This bracket carries a servo motor on its machine and holds the front bearing; we need 6,000 a year. Measured from the mounting face toward the motor, it has a 114.3 mm h7 spigot reaching to -3 mm, takes four M12 bolts on a 200 mm circle at 45 degrees, a 58 x 8 mm oil seal from -3 to 5, and a 90 mm bearing from 10 to 33, clamped by a 112 mm ring with four M5 screws on a 101 mm circle at 45 degrees; at 55 it meets an octagonal stator, 173 mm across flats, with four M6 bolts on a 172 mm circle from 22.5 degrees, reaching 17 mm in, and two 4 mm pins on 178.6 mm at 67.5 and 247.5 degrees, 9 mm in. Coil ends fill the ring from 119 to 154 mm diameter down to 23, the machine's pocket is 175 mm wide, the bearing brings 5.6 kN radially, and oil and coolant reach the outside.

The load runs from the bearing seat to four corner bolts, past a deep ring of coils. That gives a hub in the middle, a thin outer wall and thick corners. I gravity die cast it in A356, which suits such uneven sections, and machine the seats.

The flange plate is 9 mm thick, and the corner bosses give the M12 bolts 16 mm of grip. The outer wall is about 4 mm at the stator joint. Eight ribs join it to the hub and stop at 18 mm, 5 mm short of the coils. Between its screw bosses the hub is about 6 mm thick round the bearing; 5.6 kN over 90 x 23 mm is only 2.7 MPa. It ends at 32.7 mm, so the clamp ring bears on the bearing and not on the hub.

Spigot, mounting face and seal seat are turned in one chucking. The bracket is then located by that spigot while the bearing seat and pin holes are finished together, which keeps the rotor central in the stator.

CAD program (CadQuery, mm):

```python
"""Front bracket."""

import math
import cadquery as cq

FLANGE = 174
EDGE_R = 6
FRONT_L = 55
EDGE_CIRCLE, PIN_CIRCLE = 86, 89.3  # radii on which the tie bolts stand, and the dowels
TIE_ANGLE, CAP_SCREW_ANGLE = 22.5, 67.5  # the first tie bolt, and the first boss for a dowel: four of each, at alternate edges; two of the bosses are drilled
FRONT_STOCK = 1.2
DRAFT = 0.7
CORE_DRAFT = 1.5
PITCH = {2: 0.4, 3: 0.5, 4: 0.7, 5: 0.8, 6: 1, 8: 1.25}  # ISO 261
LEAD = 0.5  # lead-in chamfers
EDGE_BREAK = 0.4  # on the brackets' cut edges that a hand meets
DOWEL_D = 4
DOWEL_DEPTH = 9
PLATE_T, EAR_H, EAR_R, CORNER_R, EAR_BLEND = 9, 17, 18, 14, 5
EAR_EDGE_R, PLATE_EDGE_R, FLANGE_TRIM = 1.5, 1.2, 0.3  # body and bosses are cut back by this much to the square, so that they lie flush with it
MOUNT_CIRCLE, MOUNT_D = 100, 13.5
SPOT_D, SPOT_DEPTH, SPOT_OPEN = 25, 1, 240  # seats for ISO 7089 M12 washers, and the degrees of their edge that lie clear of the body
SPIGOT_D, SPIGOT_H = 114.3, 3
FRONT_WALL, FRONT_ROOM, BOSS_R, TIE_BOSS_R, PIN_BOSS_R, RIB_T, RIB_H = 7, 165, 6.5, 6, 3.3, 4, 18
FRONT_BEARING, FRONT_BEARING_Z = (40, 90, 23), 10  # 6308
SEAL, SEAL_LIP_D, RELIEF_D = (38, 58, 8), 54, 78  # DIN 3760
RETAINER_Z = FRONT_BEARING_Z + FRONT_BEARING[2]
HUB_R, HUB_Z = 51, RETAINER_Z - 0.3  # the hub ends short, so that the retainer clamps the outer ring
RETAINER_CIRCLE = 50.5
RETAINER_THREAD = 13
TIE_THREAD = 19


def polar(radius, angle):
    return radius * math.cos(math.radians(angle)), radius * math.sin(math.radians(angle))


def around(radius, first, count=4):
    return [polar(radius, first + 360 * k / count) for k in range(count)]


TIE_BOLTS = around(EDGE_CIRCLE, TIE_ANGLE)
PINS = around(PIN_CIRCLE, CAP_SCREW_ANGLE)
DOWELS = PINS[::2]
MOUNT_HOLES, RETAINER_SCREWS = around(MOUNT_CIRCLE, 45), around(RETAINER_CIRCLE, 45)


def section(points):
    """Half of a round piece, from its corners (radius, z)."""
    return cq.Workplane("XZ").polyline(points).close()


def octagon(across):
    corners = around(across / 2 / math.cos(math.radians(22.5)), 22.5, 8)
    return cq.Sketch().polygon([*corners, corners[0]])


def rounded_square(size, radius):
    return cq.Sketch().rect(size, size).vertices().fillet(radius).reset()


def hollow(across, tie_r, pin_r, blend):
    """The inside of a bracket: an octagon with a boss at each edge."""
    return (
        octagon(across)
        .push(TIE_BOLTS).circle(tie_r, mode="s").reset()
        .push(PINS).circle(pin_r, mode="s").reset()
        .clean()
        .vertices().fillet(blend).reset()
    )


def plane_at(z):
    return cq.Workplane("XY", origin=(0, 0, z))


def prism(outline, z, height, angle):
    """A drafted prism on a level sketch."""
    return plane_at(z).placeSketch(outline).extrude(height, taper=angle)


def drill_depth(size, thread):
    return thread + 3 * PITCH[size]


def tapped(body, points, z, size, thread):
    """Blind tapped holes, from z down."""
    return (
        body.copyWorkplane(plane_at(z))
        .pushPoints(points)
        .cboreHole(size - PITCH[size], size, thread, drill_depth(size, thread))
    )


def dowel_hole():
    """A reamed hole with its lead-in, from z = 0 down."""
    r = DOWEL_D / 2
    return section([(0, 0), (r + 0.3, 0), (r, -0.3), (r, -DOWEL_DEPTH), (r - 0.1, -DOWEL_DEPTH),
                    (r - 0.1, -DOWEL_DEPTH - 1), (0, -DOWEL_DEPTH - 1)]).revolve().val()


def level(body, z, within=0.01):
    return body.edges().filter(lambda e: abs(e.positionAt(0.5).z - z) <= within)


def reach(edge):
    """How far the middle of an edge is from the axis."""
    middle = edge.positionAt(0.5)
    return math.hypot(middle.x, middle.y)


SEAL_Z = SEAL[2] - SPIGOT_H
FRONT_BORE = [  # from the hub's end to the seal's stop
    (FRONT_BEARING[1] / 2 + 1, HUB_Z), (FRONT_BEARING[1] / 2, HUB_Z - 1), (FRONT_BEARING[1] / 2, FRONT_BEARING_Z),
    (RELIEF_D / 2, FRONT_BEARING_Z), (RELIEF_D / 2, FRONT_WALL), (SEAL_LIP_D / 2, FRONT_WALL), (SEAL_LIP_D / 2, SEAL_Z)]
SEAL_BORE = [(SEAL[1] / 2 + LEAD, -SPIGOT_H), (SEAL[1] / 2, 1 - SPIGOT_H), (SEAL[1] / 2, SEAL_Z), (SEAL_LIP_D / 2, SEAL_Z)]
SPIGOT = [(SPIGOT_D / 2 - LEAD, -SPIGOT_H), (SPIGOT_D / 2, LEAD - SPIGOT_H), (SPIGOT_D / 2, 0)]


def front_casting():
    stock, top, seat = FRONT_STOCK, FRONT_L + FRONT_STOCK, FRONT_BEARING[1] / 2

    # Flange plate, corner bosses and body, blended, cut to the square, and rounded along its edge
    casting = plane_at(-stock).circle(FLANGE).extrude(PLATE_T + stock)
    ears = (
        rounded_square(FLANGE + FLANGE_TRIM, CORNER_R + FLANGE_TRIM / 2)
        .push(MOUNT_HOLES).circle(EAR_R, mode="i").reset()
        .clean()
        .vertices()
        .filter(lambda v: min(abs(v.X), abs(v.Y)) < MOUNT_HOLES[0][0] and max(abs(v.X), abs(v.Y)) > FLANGE / 2)
        .fillet(EDGE_R).reset()
    )
    casting = casting.union(prism(ears, PLATE_T, EAR_H - PLATE_T, 2))
    casting = level(casting, EAR_H).fillet(EAR_EDGE_R)
    body = octagon(FLANGE + FLANGE_TRIM).vertices().fillet(EDGE_R).reset()
    casting = casting.union(prism(body, -stock, top + stock, DRAFT))
    casting = (
        level(casting, EAR_H)
        .filter(lambda e: e.geomType() == "LINE" and reach(e) < FLANGE / 2 + 1)
        .fillet(EAR_BLEND)
        .clean()
    )
    casting = level(casting, PLATE_T).filter(lambda e: e.Length() < FLANGE).fillet(EAR_BLEND - 1)
    casting = casting.intersect(prism(rounded_square(FLANGE, CORNER_R), -stock, top + stock, DRAFT))
    casting = (
        level(casting, PLATE_T)
        .filter(lambda e: max(abs(e.positionAt(0.5).x), abs(e.positionAt(0.5).y)) > FLANGE / 2 - 0.5)
        .fillet(PLATE_EDGE_R)
    )

    # Room for the coil ends
    room = hollow(FRONT_ROOM, TIE_BOSS_R, PIN_BOSS_R + 1, 4)
    casting = casting.cut(prism(room, top, top - FRONT_WALL, CORE_DRAFT).mirror("XY", (0, 0, top)))
    casting = level(casting, FRONT_WALL).fillet(2)

    # Hub with four screw bosses, and ribs to the wall
    hub = (
        cq.Sketch()
        .circle(HUB_R + 1)
        .push(RETAINER_SCREWS).circle(BOSS_R).reset()
        .clean()
        .vertices()
        .filter(lambda v: abs(math.hypot(v.X, v.Y) - HUB_R - 1) < 0.01 and abs(v.Y) > 1)
        .fillet(3).reset()
    )
    casting = casting.union(prism(hub, FRONT_WALL, HUB_Z + stock - FRONT_WALL, 2))
    casting = level(casting, FRONT_WALL).filter(lambda e: reach(e) < HUB_R + 9).fillet(2)
    ribs = (
        cq.Sketch()
        .parray((seat + FRONT_ROOM / 2) / 2 + 1, 0, 360, 8)
        .rect(FRONT_ROOM / 2 - seat, RIB_T + 1)
        .reset()
    )
    casting = casting.union(prism(ribs, FRONT_WALL, RIB_H - FRONT_WALL, 3))

    # Spigot
    return casting.union(plane_at(-SPIGOT_H - stock).circle(SPIGOT_D / 2 + stock).extrude(SPIGOT_H))


def spot_break():
    """What the chamfer mill takes off the edge of a spot face, evenly to both sides of +X."""
    r = SPOT_D / 2
    return (
        section([(r - EDGE_BREAK, 0), (r - EDGE_BREAK, -2 * EDGE_BREAK), (r + EDGE_BREAK, 0)])
        .revolve(SPOT_OPEN, (0, 0, 0), (0, 1, 0))
        .rotate((0, 0, 0), (0, 0, 1), -SPOT_OPEN / 2)
        .val()
    )


# Turned faces, spigot and bores
bracket = (
    front_casting()
    .cut(plane_at(FRONT_L).rect(2 * FLANGE, 2 * FLANGE).extrude(2 * FRONT_STOCK))
    .cut(section([(0, -9), (FLANGE, -9), (FLANGE, 0), *SPIGOT[::-1], *SEAL_BORE, *FRONT_BORE[-2::-1],
                  (60, HUB_Z), (60, HUB_Z + 2), (0, HUB_Z + 2)]).revolve())
)

# Mounting holes
bracket = bracket.cut(plane_at(0).pushPoints(MOUNT_HOLES).circle(MOUNT_D / 2).extrude(EAR_H))
bracket = bracket.cut(plane_at(EAR_H - SPOT_DEPTH).pushPoints(MOUNT_HOLES).circle(SPOT_D / 2).extrude(EAR_H))

# Broken edges round the flange face, both mouths of its holes, and the spot faces
bracket = level(bracket, 0).filter(lambda e: reach(e) > SPIGOT_D / 2 + 1).chamfer(EDGE_BREAK)
bracket = (
    level(bracket, EAR_H - SPOT_DEPTH)
    .filter(lambda e: e.geomType() == "CIRCLE" and abs(e.radius() - MOUNT_D / 2) < 0.01)
    .chamfer(EDGE_BREAK)
)
spot_edge = spot_break()
bracket = (
    bracket.copyWorkplane(plane_at(EAR_H))
    .polarArray(MOUNT_CIRCLE, 45, 360, 4)
    .cutEach(lambda loc: spot_edge.moved(loc), True)
)

# Retainer screws, tie bolts and dowels
bracket = tapped(bracket, RETAINER_SCREWS, HUB_Z, 5, RETAINER_THREAD)
bracket = tapped(bracket, TIE_BOLTS, FRONT_L, 6, TIE_THREAD)
reamed = dowel_hole()
bracket = (
    bracket.copyWorkplane(plane_at(FRONT_L))
    .pushPoints(DOWELS)
    .cutEach(lambda loc: reamed.moved(loc), True)
)

result = bracket
```
